Both ends of a robot's lower arm have a round opening, 216 mm across, through which fitters reach the joint's screws. A cable harness comes out through the middle of each. We need covers for them.

The harness is about 36 mm thick, and is already in place with its plugs on when the opening is closed. It must also be possible to open the cover later without unplugging anything. A bought slit rubber grommet, made for a 64 mm hole in thin sheet, guides the harness through.

Round the opening is a flat machined ring, 257 mm in outside diameter, with six M5 threads on a 234 mm circle, 60° apart. The cover carries no load beyond knocks from hands and tools. The hollow behind it need not be sealed. For 300 robots a year, with two openings each, identical pieces would be welcome.

A closed disc would have to be threaded over the plugs, so each cover is split across its middle. The two halves are the same piece turned by 180°, and one drawing serves all 1,200 a year.

Each half comes from a 250 mm disc of 1.9 mm 5052 aluminium sheet, with half of the 64 mm grommet hole at its centre. The disc overlaps the opening by 17 mm all round. The straight edge stops 0.2 mm short of the centre line, so two halves meet with a 0.4 mm gap and do not ride up on each other once powder coated.

I place the split midway between screws. Each half then has three 5.5 mm holes, at 0° and ±60° from its middle, and no screw falls on the joint. A flat laser-cut blank needs no tool, and with only knocks to bear there is no reason for ribs or a thicker sheet.

CAD program (FreeCAD, mm):

```python
"""Hub cover."""

import math
import FreeCAD as App
import Part
from FreeCAD import Vector


def polar(radius, angle):
    return Vector(radius * math.cos(math.radians(angle)), radius * math.sin(math.radians(angle)), 0)


def circle_of(count, diameter, start=0):
    return [polar(diameter / 2, start + 360 * k / count) for k in range(count)]


HUB_COVER_D = 250
HUB_COVER_THICK = 1.9
GROMMET_HOLE = 64
HUB_COVER_SCREWS = circle_of(6, 234)
HUB_COVER_SCREW_CLEAR = 5.5  # M5
HUB_COVER_SPLIT = 0.4  # each cover is two halves and its grommet is slit, so they go on round the harness

x = HUB_COVER_SPLIT / 2
outer = HUB_COVER_D / 2
inner = GROMMET_HOLE / 2
outer_y = math.sqrt(outer**2 - x**2)
inner_y = math.sqrt(inner**2 - x**2)

outline = Part.Wire([
    Part.Arc(Vector(x, -outer_y, 0), Vector(outer, 0, 0), Vector(x, outer_y, 0)).toShape(),
    Part.LineSegment(Vector(x, outer_y, 0), Vector(x, inner_y, 0)).toShape(),
    Part.Arc(Vector(x, inner_y, 0), Vector(inner, 0, 0), Vector(x, -inner_y, 0)).toShape(),
    Part.LineSegment(Vector(x, -inner_y, 0), Vector(x, -outer_y, 0)).toShape(),
])
half = Part.Face(outline).extrude(Vector(0, 0, HUB_COVER_THICK))

holes = [
    Part.makeCylinder(HUB_COVER_SCREW_CLEAR / 2, HUB_COVER_THICK + 2, spot - Vector(0, 0, 1))
    for spot in HUB_COVER_SCREWS
    if spot.x > 0
]
half = half.cut(holes)

result = half
Part.show(result)
```
